Damp soil sticks to the front roller of a greenhouse harvester and would lift the cut height. Something has to keep the roller clean over its full length.

Measured from the roller's axis:
- Roller: 100 mm across, 1,348 mm long, smooth aluminium.
- Lever arms at both ends, with inner faces 1,372 mm apart, carry the roller and this part.
- Each arm has two slots for M6, 64 mm behind the axis and 36 and 52 mm above it. They allow 2.5 mm of movement forward and back.
- The gap to the roller should be about 2 mm and even along the length, and be adjustable as the edge wears.
- It works in wet soil and is hosed daily.
- 25 a year.

The edge rubs on grit and stays wet, so I use 304 stainless. One strip of 3 mm sheet, laser-cut and folded, does the whole job.

The strip lies level behind the roller, 32 mm deep, with its front edge 2 mm from the surface. Flat, it would sag by tens of millimetres over nearly 1.4 m. So the rear edge is folded up with an 18 mm straight lip. The angle section then has about 8,000 mm⁴, and sags 0.4 mm under its own weight, which keeps the gap even at rest.

The work, not the weight, sets the thickness. The roller's rear side rises, so soil pushes the strip's front edge up, and a thin section both bends and twists. In 1.2 mm sheet, 50 N spread along the edge would lift its middle by 8 to 10 mm and open the gap there from 2 to about 5 mm. In 3 mm sheet, with 3 mm inside bends, the same push lifts the edge by about 2 mm, and the gap stays under 2.5 mm. Tabs of that thickness need M6 bolts 25 mm long.

Both ends are folded up as tabs that fit between the lever arms. Each has two 6.6 mm holes, 16 mm apart, that line up with the arms' slots. Two bolts an end stop the strip from tipping, and the slots let it follow wear. The rear fold stops short of the end tabs, so the bends don't meet.

CAD program (build123d, mm):

```python
"""Scraper. X runs along the roller, Y rearward, Z up.

The origin is at mid-length, in the middle of the flat's underside: 64 mm behind the roller's axis and 20 mm above it.
SCRAPER_Z and SCRAPER_BOLTS are heights above the ground, which lies 50 mm below that axis.
"""

import math
from build123d import *

def sin(angle):
    return math.sin(math.radians(angle))


def cos(angle):
    return math.cos(math.radians(angle))


def polar(radius, angle, centre=(0, 0)):
    return centre[0] + radius * cos(angle), centre[1] + radius * sin(angle)


CLEAR = {3: 3.4, 4: 4.5, 5: 5.5, 6: 6.6, 8: 9, 10: 11}
LEVER_X = 686
SCRAPER_Z = 70
SCRAPER_W = 32
SCRAPER_T = 3  # thinner sheet bends and twists away from the roller when soil pushes its edge up
SCRAPER_R = 3  # inside its bends
SCRAPER_BOLTS = (86, 102)
UP = (Align.CENTER, Align.CENTER, Align.MIN)
CUT = Mode.SUBTRACT
ALONG_X = (0, 90, 0)


def cross_holes(places, diameter, along=ALONG_X, length=200):
    with Locations(*places):
        Cylinder(diameter / 2, length, rotation=along, mode=CUT)


def fold(start, end, thickness, radius, *legs):
    """Folds the edge start-end of a flat on XY, whose metal lies to the left. Each leg is (angle, straight length); a positive angle folds up."""
    edge = Vector(end) - Vector(start)
    way = edge.normalized()
    with BuildSketch(Plane(origin=Vector(end), x_dir=(way.Y, -way.X, 0), z_dir=-way)) as section:
        with BuildLine():
            tips = []
            for skin in (-thickness / 2, thickness / 2):
                at, heading, middle = (0, thickness / 2), 0, radius + thickness / 2
                for angle, length in legs:
                    turn = math.copysign(1, angle)
                    centre = polar(middle, heading + 90 * turn, at)
                    arc = [polar(middle - turn * skin, heading - 90 * turn + angle * k / 2, centre) for k in range(3)]
                    heading += angle
                    at = polar(length, heading, polar(middle, heading - 90 * turn, centre))
                    ThreePointArc(*arc)
                    Line(arc[2], polar(skin, heading + 90, at))
                tips.append(polar(skin, heading + 90, at))
            Line((0, 0), (0, thickness))
            Line(*tips)
        make_face()
    extrude(section.sketch, amount=edge.length, dir=-way)


x, y = LEVER_X - SCRAPER_T - SCRAPER_R, SCRAPER_W / 2
with BuildPart() as part:
    Box(2 * x, 2 * y, SCRAPER_T, align=UP)
    fold((x - 4, y), (4 - x, y), SCRAPER_T, SCRAPER_R, (90, 18))
    for way in (1, -1):
        fold((way * x, way * (3 - y)), (way * x, way * (y - 3)), SCRAPER_T, SCRAPER_R, (90, SCRAPER_BOLTS[1] - SCRAPER_Z + 8))
    cross_holes([(0, 0, z - SCRAPER_Z) for z in SCRAPER_BOLTS], CLEAR[6], length=2 * LEVER_X + 2)

result = part.part
```
